Between the elbow and wrist of a six-axis robot arm, a light straight link must join two end flanges and enclose four wires. Measured from the elbow flange's shoulder, the wrist flange's shoulder lies at 428.3 mm; each flange enters the link with a spigot of Ø81.8, 25 mm long, and has a hole for a Ø4 pin 12.5 mm from its shoulder, both on one line, so that the joint axes stay parallel. At the elbow end, M4 screws with Ø8 washers on a Ø99 circle must be drawn out along the link's outside. A hard stop bends the link with up to 540 Nm and twists it with 140 Nm, among dust and splashes; 2,000 are needed a year.

The link needs bending strength at low weight, so it is a round tube: 6063-T6, Ø86 × 2.5, sawn from drawn stock and anodised. It weighs about 0.74 kg. The screws' washers reach in to a radius of 45.5 mm, which leaves 2.5 mm beside the tube.

Drawn tube isn't round enough for an even glue line. Each end is therefore bored to Ø82 for 26 mm, which leaves 0.1 mm of glue all round the spigot. The wall there is 2 mm, and just past the spigot's end it takes the bending alone: 540 Nm / 10,830 mm³ = 50 MPa, well under the alloy's yield.

Both ends are faced to the 428.3 mm length and chamfered inside, so that the spigots enter without scraping off the glue. The two Ø4.02 pin holes go through one wall only and are reamed in a jig. They set the angle between the flanges while the glue cures.

The model, in FreeCAD:

```python
"""Forearm tube."""

import FreeCAD as App
import Part
from FreeCAD import Vector

FOREARM = 572.3
SLIP = 0.04
LEAD_IN, BREAK = 0.5, 0.3
SMALL_PORT = 54
BEND_PORT = 66
TUBE_D, TUBE_WALL = 86, 2.5
SPIGOT_LENGTH = 25
TUBE_SKIM = 1
CROSS_PIN = 4  # one through the middle of each lap, flush with the tube's back: they hold the two axes of a link parallel
LOWER_ELBOW_COLLAR = 11
WRIST_COLLAR = 13
FOREARM_TUBE_LENGTH = FOREARM - BEND_PORT - LOWER_ELBOW_COLLAR - SMALL_PORT - WRIST_COLLAR


def chamfered(corners):
    """The corners (radius, z) of a half section; a third number chamfers that corner."""
    points = []
    for before, corner, after in zip(corners[-1:] + corners, corners, corners[1:] + corners[:1]):
        here = Vector(corner[0], 0, corner[1])
        if len(corner) > 2:
            for other in (before, after):
                along = Vector(other[0], 0, other[1]) - here
                along.normalize()
                points.append(here + along * corner[2])
        else:
            points.append(here)
    return points


def tube_corners(d, wall, length):
    seat_r, bore_r, lap = (d + TUBE_SKIM) / 2 - wall, d / 2 - wall, SPIGOT_LENGTH + 1
    return [
        (seat_r, 0, LEAD_IN),
        (d / 2, 0, BREAK),
        (d / 2, length, BREAK),
        (seat_r, length, LEAD_IN),
        (seat_r, length - lap),
        (bore_r, length - lap - 1),
        (bore_r, lap + 1),
        (seat_r, lap),
    ]


def arm_tube(d, wall, length):
    points = chamfered(tube_corners(d, wall, length))
    section = Part.Face(Part.makePolygon(points + points[:1]))
    tube = section.revolve(Vector(0, 0, 0), Vector(0, 0, 1), 360)
    # the cross pins' holes, in one line
    for z in (SPIGOT_LENGTH / 2, length - SPIGOT_LENGTH / 2):
        hole = Part.makeCylinder((CROSS_PIN + SLIP / 2) / 2, 3 * wall, Vector(d / 2 - 2 * wall, 0, z), Vector(1, 0, 0))
        tube = tube.cut(hole)
    return tube


result = arm_tube(TUBE_D, TUBE_WALL, FOREARM_TUBE_LENGTH)
Part.show(result)
```
